- Connects a centrifuge's motor to its removable rotor at 14,000 rpm, and must centre the rotor afresh each time it is fitted.
- Datum: upper end of the motor's hollow shaft; heights upward, mm.
- Motor shaft: Ø20 outside, bore Ø15 H6, 46 deep.
- A splash ring with a Ø19 bore is pressed on from above and grips from 3 to 7.
- Rotor hub: a 30° conical seat, which would measure Ø19 at height 8 and bears from 11 to 19. Above it, a Ø12.1 bore runs from 21 to 39.
- Rotor nut: M8 x 1.25, seated at 39, tightened to 4 N·m, which clamps with about 2,500 N. Its hexagon key reaches down to 56.
- Motor torque: 1.3 N·m.
- Spills, detergent and 70% ethanol reach it.
- 2,000 a year.

Any runout here shakes the rotor at 14,000 rpm. The spindle is turned from 420 stainless, hardened to 48 HRC so that refitting the rotor does not wear it, then ground. Shank, cone and pilot are ground in one holding, which puts them on one axis.

The 30° cone centres the rotor and drives it by friction. With a coefficient of 0.1 and a mean radius of 7.6 mm it holds 0.1 x 2,500 x 0.0076 / sin 15° = 7.3 N·m, against 1.3 from the motor. Its 15° flank is steeper than the friction angle of 6°, so the rotor does not jam on it. The flank runs at 15° through Ø13.1 at height 19 and Ø17.39 at 11, and on to the splash ring's seat, Ø19.03, which it meets just below 8, at 7.94. Were it drawn to Ø19.03 at 8 itself, the cone would open to 30.15°: at height 11 it would stand 0.011 mm a side proud, and the hub would bear on its lower edge alone.

Above the cone, a Ø12 pilot guides the hub on with 0.05 mm a side. The M8 thread ends in a Ø6.4 relief, the weakest section, at 2,500 / 32 = 78 MPa.

The shank is Ø15.02 js5 and 45 mm long. In the motor's H6 bore it is 0.005 to 0.024 mm tight, and a shoulder on the shaft's end sets its height.

The model, in CadQuery:

```python
"""Spindle. z = 142 is the upper end of the motor's shaft, the brief's height 0."""

from math import radians, tan
import cadquery as cq

SHAFT_D = 15
SHANK_Z = 97
CONE_Z, CONE_R, CONE_ANGLE, SPINDLE_TOP = 150, 9.5, 15, 191
PRESS = 0.015


def cone_r(z):
    return CONE_R - (z - CONE_Z) * tan(radians(CONE_ANGLE))


SPINDLE = [(3.2, SPINDLE_TOP), (4, 190.2), (4, 182.3), (3.2, 181.5), (3.2, 179), (5.4, 179), (6, 178.4), (6, 161), (cone_r(161), 161),
           (CONE_R + PRESS, CONE_Z - PRESS / tan(radians(CONE_ANGLE))),  # the flank keeps its angle down to the splash ring's seat
           (CONE_R + PRESS, 142.5), (9, 142)]  # M8 thread, pilot, cone
SHANK = [(SHAFT_D / 2 + 0.01, 142), (SHAFT_D / 2 + 0.01, SHANK_Z + 1.5), (7, SHANK_Z)]  # ground in one holding with cone and pilot

result = (
    cq.Workplane("XZ")
    .polyline([(0, SPINDLE_TOP), *SPINDLE, *SHANK, (0, SHANK_Z)])
    .close()
    .revolve(360, (0, 0), (0, 1))
)
```
